Design the inlet valve for a small air piston that blows out the arc in a medium-voltage switch. As the piston is drawn out 35 mm, air must enter through its crown. When a spring drives it back, the valve must shut at once, so that the air leaves through the nozzle instead.

All sizes are from the piston's axis. The crown has six 7 mm inlets on a 21 mm radius. On its pressure side is a groove 1.5 mm wide with a 20 mm root diameter, behind a lip of 24 mm diameter. The cylinder's bore is 56 mm, and the valve must not rub on it.

Allow for 0.3 bar. The switch stands outdoors in frost and summer heat, may rest for years, and must then work first time. Volume is 1800 a year.

A flat ring of silicone does the whole job: air lifts it one way and presses it over the inlets the other way. There is no hinge or spring to stick after years at rest, and silicone stays supple in frost.

The ring is 1.5 mm thick to fill the groove. Its 20 mm bore matches the groove's root, so it lies flat without tension. To fit it, the bore is stretched over the 24 mm lip, by 20%, and snaps in without a fastener.

The inlets reach out to 21 + 3.5 = 24.5 mm from the axis. An outside diameter of 53 mm laps them by 2 mm and still leaves 1.5 mm to the cylinder all round.

At 0.3 bar each inlet pushes on the ring with only 0.03 x 38.5 = 1.2 N. A flat ring needs no mould, so it is die cut from sheet.

The model, in CadQuery:

```python
"""Puffer flap. The puffer's inlet valve, stretched into the piston's groove."""

import cadquery as cq

FLAP_D = 53
FLAP_T = 1.5
FLAP_SEAT = 20

result = cq.Workplane("XY").circle(FLAP_D / 2).circle(FLAP_SEAT / 2).extrude(FLAP_T)
```
